Under water, a pool robot leans toward its gear motor on the right. A ballast piece in the left rear corner of its tub must pull down with about 0.7 N when submerged, its middle 98 mm left of and 131 mm behind the robot's centre. Two bosses rise from the floor there, 15 mm to either side of that middle, 9 mm in diameter at the foot and 11.7 mm high; each takes a 4.2 mm screw with a 12 mm washer. Front to rear there are 29 mm between a collar and the wall. Chlorinated water surrounds it all its life, and 20,000 are made a year.

A pull of 0.7 N under water takes about 10 cm³ of steel, since each cubic centimetre of it loses 1 g of its 8. Plain steel would rust in the tub and stain the pool, so I take 316.

Flat bar, 20 by 12 mm, sawn to 50 mm and drilled twice, needs no tool of its own. Less its holes it has 10.3 cm³: 82 g dry and 0.71 N wet. The 20 mm width leaves room in the 29 mm gap.

The 12 mm height follows from the bosses. They end 0.3 mm below the bar's top, so the washers clamp the bar and not the plastic. The holes are 9.5 mm, to drop over 9 mm bosses, and leave each 12 mm washer a ring 1.25 mm wide to press on.

CAD program (CadQuery, mm):

```python
"""Trim weight. It balances the gear motor, which lies to the right. With it and the floats the robot weighs 2.6 N under water, within 35 of its middle.
On a wall, 7 N of jet and suction press on tracks that hold 0.7 of it: nearly twice that weight."""

import cadquery as cq

BOSS_D = 9
TRIM_L = 50
TRIM_W = 20
TRIM_H = 12
TRIM_HOLES_X = (-15, 15)

result = (
    cq.Workplane("XY")
    .box(TRIM_L, TRIM_W, TRIM_H, centered=(True, True, False))
    .faces(">Z")
    .workplane(origin=(0, 0, TRIM_H))
    .pushPoints([(x, 0) for x in TRIM_HOLES_X])
    .hole(BOSS_D + 0.5)
)
```
